A pair of these plates, 9 mm apart, holds a rope sheave of 55 x 8 mm on the ridge of a mast, and the upper end of a strut that props the winch. From the sheave's axis, the strut's axis is 58 mm straight below, the ridge meets the plates' inner faces 24 mm to one side, and the ridge has a window 55 mm high, centred on the sheave; both pins are 10 mm. At a rope pull of 1.8 kN the sheave loads the pair with 3.2 kN, outward and 63 degrees below level, while the strut pushes with 2.0 kN toward the mast and 37 degrees upward. The need is 4,800 a year, for dusty sites.

Putting both pins in one plate lets the two forces meet there. Their sideways parts nearly cancel, and the welds are left with about 1.7 kN, almost straight down, and a moment: 1.5 kN x 58 mm between the pins and 1.7 kN x 24 mm out from the mast make about 0.13 kN m. At the welds' top end, force and moment together come to about 25 N per mm, or 8 MPa in the plate.

The plate is 3.04 mm S235, laser-cut. At the sheave's pin the bearing stress is 1,600 / (10 x 3.04) = 53 MPa. Both holes are 10.3 mm.

The outer edge stands 34 mm from the axis, 6.5 mm beyond the sheave's rim. With 0.5 mm beside the sheave, a slack 3.5 mm rope can't drop down next to it.

The edge at the mast is 159 mm long, from 53 mm above the axis to 106 mm below. It passes the window by 25 mm at the top and 78 mm at the bottom, so the main welds are on whole metal. The plate is coated with the mast.

The model, in CadQuery:

```python
"""Sheave cheek."""

from math import sqrt
import cadquery as cq

T_MAST = 1.9
T = 3.04
VEE_X = -56
COVER_R = 3
COVER_OUT = COVER_R + T_MAST
TOP_X = -82
TOP_Z = 1080
BAR_PIN_Z = 1022
TOP_GAP = 9


CHEEK_EDGE = VEE_X - 2 * COVER_OUT + sqrt(3) * TOP_GAP / 2 - TOP_X  # where it meets the mast's ridge

corners = [(-34, -93), (CHEEK_EDGE, -106), (CHEEK_EDGE, 53), (-34, 37)]

result = (
    cq.Workplane("XY")
    .polyline(corners)
    .close()
    .extrude(T)
    .edges("|Z")
    .fillet(2)
    .faces(">Z")
    .workplane(origin=(0, 0, 0))
    .pushPoints([(0, 0), (0, BAR_PIN_Z - TOP_Z)])
    .hole(10.3)
)
```
